On a folding spraying aircraft, this piece joins an arm's root socket to its hinge. It serves the two arms whose rotors turn anticlockwise.

- Datum: its inner end, seated in the socket. The hinge's seat is 237 mm further out.
- Both neighbours have bores of 50.4 mm for a bonded joint, 56 mm deep at the socket and 55 mm at the hinge.
- A 6 mm pin crosses each joint, at 47 and 201 mm. Seen from the outer end, the inner pin must lie 10° clockwise of the outer one, which tilts the hinge.
- The rotor is 896 mm from the datum. It lifts 304 N in hover and 540 N at most.
- Inside run two 8 mm leads and a 4.5 mm cable, and in the rear arm also a 4 mm cable and a 14 mm hose, above and below the pins.
- 12,000 a year, at low cost.

Bending is worst at the socket's mouth, 840 mm from the rotor: 540 × 0.84 = 454 N m. Drawn tube of 6061-T6, 50 mm outside with a 2 mm wall, has a section modulus of 3,480 mm³. That gives 130 MPa at full thrust and 73 MPa in hover, which matters for fatigue. Carbon would be lighter but dearer, and this short piece would save little.

The tube is sawn to 237 mm and drilled in a jig. The diameter leaves 0.2 mm all round for adhesive in the neighbours' bores. The 46 mm inside passes leads and hose on both sides of the pins.

The pin holes are 6.2 mm. The pins are tight in the sleeves only, and adhesive fills the play in the tube. The 10° between the two holes is set by the jig, so the tilt of the hinge needs no adjustment in assembly. Both holes pass near the tube's neutral axis, where lifting loads stress it least.

The model, in build123d:

```python
"""Inner tube CCW."""

import math
from collections import namedtuple
from build123d import *

Bore = namedtuple("Bore", "at along d depth tap thread ream", defaults=(0, 0, 0))
PLUS_Y = (0, 1, 0)


def sin(degrees):
    return math.sin(math.radians(degrees))


def tan(degrees):
    return math.tan(math.radians(degrees))


ROOT_FACE = 48
TUBE_D = 50
TUBE_WALL = 2
SLEEVE_D = 58
FOLD_AT = 283
FOLD_TILT = 10
SOCKET_SEAT = -32
SOCKET_PIN = 15
FORK_SEAT = -30
FORK_PIN = -66
TUBE_PIN_D = 6
PIN_GRIP = 0.02
INNER_FROM, INNER_TO = ROOT_FACE + SOCKET_SEAT, FOLD_AT + FORK_SEAT


def outline(points, plane=Plane.XZ):
    """A sketch through corners (u, v), or (u, v, radius) where they are rounded."""
    if sum(a[0] * b[1] - a[1] * b[0] for a, b in zip(points, [*points[1:], points[0]])) < 0:
        points = points[::-1]
    turns = []
    for before, here, after in zip([points[-1], *points], points, [*points[1:], points[0]]):
        corner = Vector(here[:2])
        if len(here) < 3:
            turns.append([corner])
            continue
        back, on = (Vector(before[:2]) - corner).normalized(), (Vector(after[:2]) - corner).normalized()
        half, radius = back.get_angle(on) / 2, here[2]
        middle = corner + (back + on).normalized() * (radius / sin(half) - radius)
        turns.append([corner + back * (radius / tan(half)), middle, corner + on * (radius / tan(half))])
    edges = []
    for turn, following in zip(turns, [*turns[1:], turns[0]]):
        if len(turn) == 3:
            edges.append(Edge.make_three_point_arc(*turn))
        if (turn[-1] - following[0]).length > 1e-6:
            edges.append(Edge.make_line(turn[-1], following[0]))
    return Face(Wire(edges)).moved(plane.location)


def drill(bores):
    """Drilled holes with the drill's point, tapped or reamed where they say so."""
    tools = []
    for b in bores:
        wide, deep = (b.tap, b.thread) if b.tap else (b.ream, b.depth - 0.5)
        mouth = [(wide / 2, 0), (wide / 2, deep), (b.d / 2, deep)] if wide else [(b.d / 2, 0)]
        profile = outline([(0, 0), *mouth, (b.d / 2, b.depth), (0, b.depth + b.d / 2 / tan(59))])
        tools.append(Solid.revolve(profile, 360, Axis.Z).moved(Plane(b.at, z_dir=b.along).location))
    add(tools, mode=Mode.SUBTRACT)


def spot(place, x=0, y=0, z=0):
    """Where a point of a placed piece lies."""
    return tuple((place * Pos(x, y, z)).position)


def way(place, direction):
    """Where a direction of a placed piece points."""
    return tuple((Vector(spot(place, *direction)) - Vector(spot(place))).normalized())


def carried(place, bore):
    """A hole that is given in a placed piece's coordinates."""
    return bore._replace(at=spot(place, *bore.at), along=way(place, bore.along))


def tube_pin_hole(x):
    return Bore((x, -SLEEVE_D / 2 - 1, 0), PLUS_Y, TUBE_PIN_D - 0.2, SLEEVE_D + 3, ream=TUBE_PIN_D - PIN_GRIP)


def tube_pin_way(x):
    """The pin is tight in the sleeve only; in the tube the adhesive fills its play."""
    return tube_pin_hole(x)._replace(d=TUBE_PIN_D + 0.2, ream=0)


def inner_tube_holes(hand):
    """The pin holes stand at an angle to each other, which gives the fold its tilt."""
    return [carried(Rot(-hand * FOLD_TILT, 0, 0), tube_pin_way(SOCKET_PIN - SOCKET_SEAT)), tube_pin_way(FOLD_AT + FORK_PIN - INNER_FROM)]


d = TUBE_D
wall = TUBE_WALL
length = INNER_TO - INNER_FROM
holes = inner_tube_holes(1)

with BuildPart() as part:
    with BuildSketch(Plane.YZ):
        Circle(d / 2)
        Circle(d / 2 - wall, mode=Mode.SUBTRACT)
    extrude(amount=length)
    drill(holes)

result = part.part
```
